A mecanum wheel's roller turns on a fixed axle held between two lugs of printed resin, and that axle is the part wanted here. With the roller's middle as zero, the inner lug runs from -22.4 to -27 mm and has a 3.2 mm through hole. The outer lug begins at +21.8 and has a 3.2 mm blind hole, ending at +25.7. The roller between them is 43 mm long with a 3.2 mm bore. The lugs must not be strained by a tight fit. Students must be able to take the axle out from the inner side with hand tools, yet it must stay put in use. The roller, 9.5 mm in radius, takes up to 40 N across its axis and 24 N along it at its rim, in damp or dusty rooms. Yearly need: 720.

Resin lugs rule out a press fit, so this is a sliding pin: 3 mm ground stainless 303 in 3.2 mm holes. It is 53.5 mm long. With 0.2 mm left at the bottom of the blind hole, its other end stands 1 mm out of the inner lug, for fine pliers to draw it by.

A groove 2.3 mm in diameter and 0.65 mm wide, 5.7 mm from that end, takes a standard E-clip in the gap between roller and inner lug. The clip cannot pass the lug, so the pin stays in.

With the 40 N at mid-span the stress is 40 x 44.2/4/2.65 = 167 MPa. The 24 N at the rim adds about a quarter, and the long roller spreads the load and lowers the sum. The groove lies beside the lug, where bending is almost nil. Both ends have 0.3 mm chamfers. The pin is turned from bar without any milling.

The model, in OpenSCAD:

```openscad
// Roller pin. Greased. The end at z = 0 stands out of the inner lug, and draws the pin once its clip is off.

$fn = 96;

INNER_LUG_FACE = 22.4;
PIN_D = 3;
PIN_L = 53.5;
PIN_CHAMFER = 0.3;
PIN_START = -28;
CLIP_GROOVE_D = 2.3;
CLIP_GROOVE_W = 0.65;
CLIP_Z = 0.1 - INNER_LUG_FACE;

groove = CLIP_Z - PIN_START;

module chamfered_cylinder(d, l, c) {
    rotate_extrude()
        polygon([
            [0, 0],
            [d / 2 - c, 0],
            [d / 2, c],
            [d / 2, l - c],
            [d / 2 - c, l],
            [0, l]
        ]);
}

module clip_groove() {
    translate([0, 0, groove])
        linear_extrude(CLIP_GROOVE_W)
            difference() {
                circle(PIN_D);
                circle(d = CLIP_GROOVE_D);
            }
}

difference() {
    chamfered_cylinder(PIN_D, PIN_L, PIN_CHAMFER);
    clip_groove();
}
```
